A toothed belt turns the brush roller of a robot vacuum, and this is the driven pulley on the roller's shaft. Heights start at the inner face of the shaft's collar, which is 7.5 mm across and 0.8 thick. Above it the shaft is a 5 mm hexagon up to 5.95, then a 4.8 mm neck; the lid's flat bearing face, 10 mm across, is at 11.65. The case floor lies 0.15 below zero, but 0.75 below in a ring from 5.7 to 9 mm from the axis, which leaves room for the stub of a moulding gate. The case's wall is 11.9 mm from the axis. The GT2 belt is 4 mm wide and runs from 1.25 to 5.25. The driving pulley has 16 teeth and a flange on its outer side only, and the ratio is 2:1. It turns at 1,200 rpm with 0.2 N·m at a jam, in a closed case. Yearly need: 60,000.

A 2:1 ratio on 16 teeth gives 32 teeth, 19.9 mm over the tips. The driving pulley stops the belt on the outer side, so mine needs one flange, on the inner side: 1 mm thick and 22.3 mm across, which still clears the wall.

It is moulded in acetal, whose smooth teeth are easy on the belt. The bore is a hexagon of 4.94 mm, a light press on the shaft, with a recess for the collar. At a jam, 200 N·mm spread over six flats 4.7 mm long gives about 10 MPa near the corners, which acetal takes.

A press fit in plastic relaxes, so I don't rely on it endwise. A tube, 9.3 mm outside and 6.2 inside, rises round the neck to 11.35, and the lid's bearing face stops it after 0.3 mm. A ring-shaped pocket 3.1 mm deep between hub and teeth evens out the walls, so that the tooth ring shrinks round. The gate sits on the inner face, 7 mm from the axis, where its stub runs in the floor's sunk ring; further out it could rub on the floor.

The model, in CadQuery:

```python
"""Roller pulley."""

import math
import cadquery as cq

DRAFT = 0.6
PULLEY_FACE = 5.5
AXLE_FLATS = 5
AXLE_STEPS = (-11.85, -3.85, 2.65, 8.6, 18)                 # the shaft's roller hexagon, journal, collar and pulley hexagon, neck and stub; these and NECK_END count from the case floor's underside, 2.65 below the pulley's zero
COLLAR_D = 7.5
COLLAR = 0.8
NECK_END = 14.1
PRESS = 0.06
BELT_PITCH = 2
LARGE_PULLEY = 32


def ring(outer, inner, a, b, taper=DRAFT):
    """The ring between two diameters at level a, drawn to level b; it narrows by the taper on the way."""
    inset = abs(b - a) * math.tan(math.radians(taper))
    return (
        cq.Workplane("XZ")
        .polyline([(inner / 2, a), (outer / 2, a), (outer / 2 - inset, b), (inner / 2 + inset, b)])
        .close()
        .revolve(360, (0, 0), (0, 1))
    )


def pulley_radius(teeth):
    return teeth * BELT_PITCH / 2 / math.pi - 0.25


def pulley(teeth, a, b):
    """GT2 pulley: round grooves 0.75 deep."""
    # two circles and the tangents between them
    ra, rb, distance = 0.55, 0.7, 1.2
    spread = math.acos((ra - rb) / distance)
    c, s = math.cos(spread), math.sin(spread)
    groove = (
        cq.Workplane("XY", origin=(0, 0, a))
        .moveTo(ra * c, ra * s)
        .threePointArc((-ra, 0), (ra * c, -ra * s))
        .lineTo(distance + rb * c, -rb * s)
        .threePointArc((distance + rb, 0), (distance + rb * c, rb * s))
        .close()
        .extrude(b - a)
        .val()
    )
    grooves = (
        cq.Workplane("XY")
        .polarArray(pulley_radius(teeth) - 0.2, 0, 360, teeth)
        .eachpoint(lambda place: groove.moved(place))
    )
    return cq.Workplane("XY", origin=(0, 0, a)).circle(pulley_radius(teeth)).extrude(b - a).cut(grooves)


flange = cq.Workplane("XY").circle(pulley_radius(LARGE_PULLEY) + 1.2).extrude(1)
hexagon = (
    cq.Workplane("XY")
    .polygon(6, (AXLE_FLATS - PRESS) / math.cos(math.radians(30)))
    .extrude(PULLEY_FACE)
)
collar = cq.Workplane("XY").circle((COLLAR_D - PRESS) / 2).extrude(COLLAR)

result = (
    pulley(LARGE_PULLEY, 1, PULLEY_FACE)
    .union(flange)
    .cut(ring(15, 9.5, PULLEY_FACE, 2.4, 1))
    .cut(hexagon)
    .cut(collar)
    .union(ring(9.3, 6.2, PULLEY_FACE, NECK_END - 0.1 - AXLE_STEPS[2]))     # the lid keeps it on the hexagon
)
```
